The bag of a ventilator hangs by a ring on its inlet cap. This part holds that ring out from the frame. Datum: machine's middle, x along the pods, y across, z up, mm. In use the machine leans 16 degrees about x, with its near side (y below 0) higher.

- Frame: a flat face at x = 3 with M4 threads at (y, z) = (-71, -5.75) and (-62, -5.75). A clamping plate, 18 x 13, goes under the screws' heads.
- It leaves the housing along y through a slot 4.8 high, centred at z = -10, which ends at x = 7.4.
- Ring: centre (88.7, 0, -71.8), axis (0.87, 0, 0.5), 84 outside. It may be grooved, down to 39 radius, over a third of its edge on the near side (y below 0).
- The bag fills the space below the housings and must stay free to be squeezed by hand.
- Load: 0.5 kg at (0, 0, -123) when nothing else holds the bag. The ring must not turn or droop.
- Wiped daily. 100 a year.

A bent wire passes the small slot, stays out of the hands' way and needs no tooling of its own. I use 4 mm half-hard 304, painted white. The load's lever is longest where the wire meets the ring, about 80 mm with the machine's lean: 4.9 N x 80 mm = 0.39 N m, over 6.3 mm³ is 62 MPa.

At the frame the wire doubles back in a hairpin with 4.5 mm between its legs. Both M4 screws stand in that gap, so the wire cannot turn or pull out, and the plate presses both legs on the frame.

From there it runs straight out at z = -10, turns along the pods and drops to the ring, with 8 mm bends. It ends in a hoop of 41 mm radius over 120 degrees, which lies in the ring's groove. That long hold, glued, resists the bag's tilting far better than a straight end in a hole.

The model, in build123d:

```python
"""Inlet stem."""

from build123d import *

PLAY = 0.2  # a side, between printed pieces
SPINE_T = 6
BAG_DROP = 123
BAG_TILT = 30
BAG = Pos(0, 0, -BAG_DROP) * Rot(0, 90 - BAG_TILT, 0)
INLET_D = 74
INLET_SHOULDER = 97.4
INLET_RING_SIZE = (84, INLET_D + 2 * PLAY, 10)
INLET_RING = BAG * Pos(0, 0, INLET_SHOULDER + INLET_RING_SIZE[2] / 2)
HOOP_R, HOOP_FROM, HOOP_ARC, HOOP_LEAD = 41, 240, 120, 9  # the stem runs on in a groove round the ring
STEM_D = 4
INLET_BEND = 8
HAIRPIN_R = 4.25
HAIRPIN_L = 13
STEM_X = (SPINE_T + STEM_D) / 2
INLET_STEM = ((STEM_X, -71, -10), (STEM_X, -32, -10), (74, -38, -10))


def inlet_stem_path():
    """From the hairpin on the spine to the end of the hoop round the ring."""
    root = Vector(INLET_STEM[0])
    back = root + (0, 0, 2 * HAIRPIN_R)
    hoop = [INLET_RING * Rot(0, 0, HOOP_FROM + share * HOOP_ARC) * Pos(HOOP_R, 0) for share in (0, 0.5, 1)]
    with BuildLine() as path:
        Line(back + (0, HAIRPIN_L, 0), back)
        ThreePointArc(back, root + (0, -HAIRPIN_R, HAIRPIN_R), root)
        FilletPolyline(*INLET_STEM, (hoop[0] * Pos(0, -HOOP_LEAD)).position, hoop[0].position, radius=INLET_BEND)
        ThreePointArc(*[place.position for place in hoop])
    return path.wire()


path = inlet_stem_path()
d = STEM_D

with BuildPart() as wire:
    with BuildSketch(Plane(path @ 0, z_dir=path % 0)):
        Circle(d / 2)
    sweep(path=path)

result = wire.part
```
